Two round leads, each 5.5 mm thick, leave a motor side by side under a plastic hood. Design the piece that seals and grips them there.

Heights are from the motor's flat side, which is the floor. The leads' centres lie 4 mm up and 6.4 mm apart. The hood has a pocket for the piece, 3 mm long in the leads' direction, 15.4 mm wide at the floor and 11.3 mm high. A wall 1.3 mm thick closes each end of it, with an opening 13.8 mm wide at the floor and 8 mm high. All the sides lean in by 3 degrees, and the top corners are rounded to 2.5 mm. The hood is screwed down over the piece and must not be forced open by it.

The leads get tugged in handling. Workshop dust, some oil mist, up to 80 °C. 30,000 a year.

Rubber does both jobs if it is squeezed in the right place. I mould the piece in NBR, which stands oil, and let only the walls' openings squeeze it.

A nose at each end, 1.3 mm long, fills its opening. It is 9.2 mm high where the opening has 8 mm, so the hood presses it by 13 percent and tightens it round the leads. The holes are 5.2 mm for 5.5 mm leads, so they grip even before that. They are moulded 4.55 mm up, because the rubber below them sinks by 0.55 mm when squeezed.

The collar between the noses is 3 mm long and 15.4 mm wide, so the walls catch it when a lead is pulled. It is only 9.5 mm high in the 11.3 mm pocket. The leads push 5 mm² of the collar's section aside, and the squeezed noses can send in another 18 mm². The gap over the collar has 26 mm² for those 23, so the rubber has somewhere to go instead of lifting the hood. A collar 11 mm high would leave a gap of 4.3 mm², which the leads alone would fill, and the rubber would press on the roof. Both ends are alike, so it can't be fitted backwards.

The part in FreeCAD (millimetres):

```python
"""Grommet. As moulded, before hood and motor squeeze it; it is alike at both ends. Its z points along the cables, and y is its height."""

import math
import FreeCAD as App
import Part
from FreeCAD import Vector

INNER_DRAFT = 3
GROMMET_W, GROMMET_H, GROMMET_T, GROMMET_HOLE = 15.4, 9.5, 3, 5.2  # the pocket is 11.3 high: room for the rubber that leads and noses push aside
NOSE_W, NOSE_H, NOSE_L, GROMMET_R = 13.8, 9.2, 1.3, 2.5  # one nose in each wall
GROMMET_L = GROMMET_T + 2 * NOSE_L
GROMMET_SINK = 0.55  # the part of the squeeze that lies under the cables
CABLE_PITCH = 6.4
CABLE_H = 4


def arch(width, height):
    """The grommet's outline: upright drafted sides and round top corners."""
    top = width / 2 - height * math.tan(math.radians(INNER_DRAFT))
    # centre of the right corner's arc, which runs from the drafted side to the top
    cx = top - GROMMET_R * math.tan(math.radians((90 - INNER_DRAFT) / 2))
    cy = height - GROMMET_R
    right = []
    for angle in (INNER_DRAFT, (90 + INNER_DRAFT) / 2, 90):
        a = math.radians(angle)
        right.append(Vector(cx + GROMMET_R * math.cos(a), cy + GROMMET_R * math.sin(a), 0))
    left = [Vector(-p.x, p.y, 0) for p in reversed(right)]
    a, b = Vector(-width / 2, 0, 0), Vector(width / 2, 0, 0)
    edges = [
        Part.LineSegment(a, b).toShape(),
        Part.LineSegment(b, right[0]).toShape(),
        Part.Arc(*right).toShape(),
        Part.LineSegment(right[2], left[0]).toShape(),
        Part.Arc(*left).toShape(),
        Part.LineSegment(left[2], a).toShape(),
    ]
    return Part.Face(Part.Wire(edges))


noses = arch(NOSE_W, NOSE_H).extrude(Vector(0, 0, GROMMET_L)).translated(Vector(0, 0, -GROMMET_L / 2))
body = arch(GROMMET_W, GROMMET_H).extrude(Vector(0, 0, GROMMET_T)).translated(Vector(0, 0, -GROMMET_T / 2))
grommet = noses.fuse(body).removeSplitter()
for x in (-CABLE_PITCH / 2, CABLE_PITCH / 2):
    hole = Part.makeCylinder(GROMMET_HOLE / 2, GROMMET_L + 2, Vector(x, CABLE_H + GROMMET_SINK, -GROMMET_L / 2 - 1))
    grommet = grommet.cut(hole)

result = grommet
Part.show(result)
```
